The top of an outdoor rover's body lifts off for service and carries its camera, laser scanner and gyroscope. Positions are from the middle, x to the left, y to the rear.

- It closes a frame opening of 282 × 448 mm, on foam and 3 mm spacers. The frame's flat top is 324 × 488.
- M4 frame threads: x = ±150 at y = ±69 and ±206; x = ±123 and ±43 at y = ±233.
- A switch bay, 145 × 142 inside, is welded underneath at (62.5, 139).
- Scanner neck: 43 mm, at (0, −187).
- Camera support: M5 bolts from below at (±24, −128); cable grommet for a 16 mm hole at (0, −143).
- Gyroscope plate below: six M5 screws on a 56 mm radius, from 30° in 60° steps, and one M4 at (56, 0).
- Antenna sockets: 6.5 mm holes at (±143, 225), where 18 mm rounds widen the frame's opening to clear them.
- 50 N of equipment stands on top, so screw heads must be flush.

It must shed rain. Five a year.

Flush M5 heads decide the thickness. Their countersinks go 2.85 mm deep, which would leave almost nothing of a 3 mm sheet, so I take 4 mm. That is also stiff: 50 N in the middle of a plain plate of this size bends it about 0.2 mm.

The lid is 320 × 484 mm. It covers the foam all round the opening and stays within the frame's flat top. The corners have a 6 mm radius and the upper edge 3 mm.

5052-H32 welds well, which the bay needs. The opening is exactly the bay's inside size, so the bay's walls butt against the underside and the weld closes the joint. All outlines are laser-cut in one pass; countersinks and the rounded edge are milled afterwards. The whole is powder coated after welding, with the two antenna holes masked: the sockets' 6.35 mm thread has only 0.15 mm of room in them, and a coat of 0.06 to 0.1 mm on the wall would take 0.12 to 0.2 mm.

The scanner's hole is 44 mm, half a millimetre clear of its neck all round. A seal under the sheet has to close that gap.

The part in FreeCAD (millimetres):

```python
"""Lid."""

import FreeCAD as App
import Part
from FreeCAD import Vector
from math import cos, radians, sin

CLEAR = {2: 2.4, 2.5: 2.9, 3: 3.4, 4: 4.5, 5: 5.5, 6: 6.6}
SINK = 2.24  # head of an ISO 10642 screw, in diameters
EDGE_R = 3
LID_W, LID_L, LID_T, LID_R = 320, 484, 4, 6
LID_SCREWS = [(s * 150, y) for s in (1, -1) for y in (-206, -69, 69, 206)] + [(x, s * 233) for s in (1, -1) for x in (-123, -43, 43, 123)]
RING_R = 56
BAY_AT, BAY_W, BAY_L = (62.5, 139), 145, 142
ANTENNA_AT = (143, 225)
SMA_HOLE = 6.5
SCANNER_Y = -187
SCANNER_HOLE = 44
HEAD_Y = -155
WEDGE_BOLT, LEAD_HOLE_Y, LEAD_HOLE_D = (24, 27), 12, 16  # places from the camera's pan axis, which is at (0, HEAD_Y); the last is a diameter


def polar(r, angle, centre=(0, 0)):
    return (centre[0] + r * cos(radians(angle)), centre[1] + r * sin(radians(angle)))


def both(points):
    """The points and their mirror images across x = 0."""
    return [(s * x, y) for s in (1, -1) for x, y in points]


def rounded_plate(width, length, r, centre=(0, 0)):
    """A plate as thick as the lid, with rounded upright edges."""
    box = Part.makeBox(width, length, LID_T, Vector(centre[0] - width / 2, centre[1] - length / 2, 0))
    upright = [e for e in box.Edges if abs(e.CenterOfMass.z - LID_T / 2) < 0.01]
    return box.makeFillet(r, upright)


def hole(d, at):
    return Part.makeCylinder(d / 2, LID_T, Vector(at[0], at[1], 0))


def sunk(size, depth, at):
    """A countersunk clearance hole, down from the top of the lid."""
    r, head = CLEAR[size] / 2, SINK * size / 2
    neck = LID_T - (head - r)
    shank = Part.makeCylinder(r, depth - (head - r), Vector(at[0], at[1], LID_T - depth))
    return shank.fuse(Part.makeCone(r, head, head - r, Vector(at[0], at[1], neck)))


RING_SCREWS = [polar(RING_R, angle) for angle in range(30, 360, 60)]
WEDGE_BOLTS = both([(WEDGE_BOLT[0], HEAD_Y + WEDGE_BOLT[1])])

lid = rounded_plate(LID_W, LID_L, LID_R)
lid = lid.makeFillet(EDGE_R, [e for e in lid.Edges if e.CenterOfMass.z > LID_T - 0.01])

cuts = [
    rounded_plate(BAY_W, BAY_L, 5, BAY_AT),
    hole(SCANNER_HOLE, (0, SCANNER_Y)),
    hole(LEAD_HOLE_D, (0, HEAD_Y + LEAD_HOLE_Y)),
]
cuts += [hole(CLEAR[5], at) for at in WEDGE_BOLTS]
cuts += [hole(SMA_HOLE, at) for at in both([ANTENNA_AT])]
cuts += [sunk(4, LID_T, at) for at in LID_SCREWS + [(RING_R, 0)]]
cuts += [sunk(5, LID_T, at) for at in RING_SCREWS]

result = lid.cut(cuts)
Part.show(result)
```
